- The burning end of the fixed arcing pin in an SF6 breaker pole. It draws the arc at up to 31.5 kA.
- Datum: its free end.
- Eight sprung fingers slide over it and grip it at 18 mm diameter, with 35 N each. When closed, their ends stand 36 mm from the free end, and up to 40 mm at overtravel.
- It passes nozzle throats of 19 mm.
- It sits on a copper-alloy stem of 18 mm, with a spigot 9.9 mm in diameter and 8 mm long.
- 6,000 operations.
- 900 a year.

Copper alone would melt away under the arc, so the tip is tungsten-copper: pressed and sintered as a slug, infiltrated, then turned. The material is dear and hard to thread, so only the burning end is made of it, and it is brazed to the stem.

The length follows from the fingers. They reach 40 mm at overtravel, and with 42 mm the brazed seam always stays outside them and away from the arc's root.

The diameter is 18 mm, as the fingers need, and leaves 0.5 mm all round in the throats. A 7 mm radius at the nose spreads the fingers gently on closing and leaves no sharp edge to raise the field. At the back a 10 mm bore, 8.1 mm deep, takes the spigot with 0.05 mm all round for the solder.

The model, in CadQuery:

```python
"""Arcing tip."""

import cadquery as cq

ARC_PIN_D = 18
ARC_TIP_L = 42
ARC_SPIGOT = (10, 8)
NOSE_R = 7

tip = (
    cq.Workplane("XZ")
    .lineTo(ARC_PIN_D / 2 - NOSE_R, 0)
    .tangentArcPoint((ARC_PIN_D / 2, NOSE_R), relative=False)
    .lineTo(ARC_PIN_D / 2, ARC_TIP_L)
    .lineTo(0, ARC_TIP_L)
    .close()
    .revolve(360, (0, 0), (0, 1))
    .faces(">Z")
    .workplane(origin=(0, 0, ARC_TIP_L))
    .hole(ARC_SPIGOT[0], ARC_SPIGOT[1] + 0.1)
)

result = tip
```
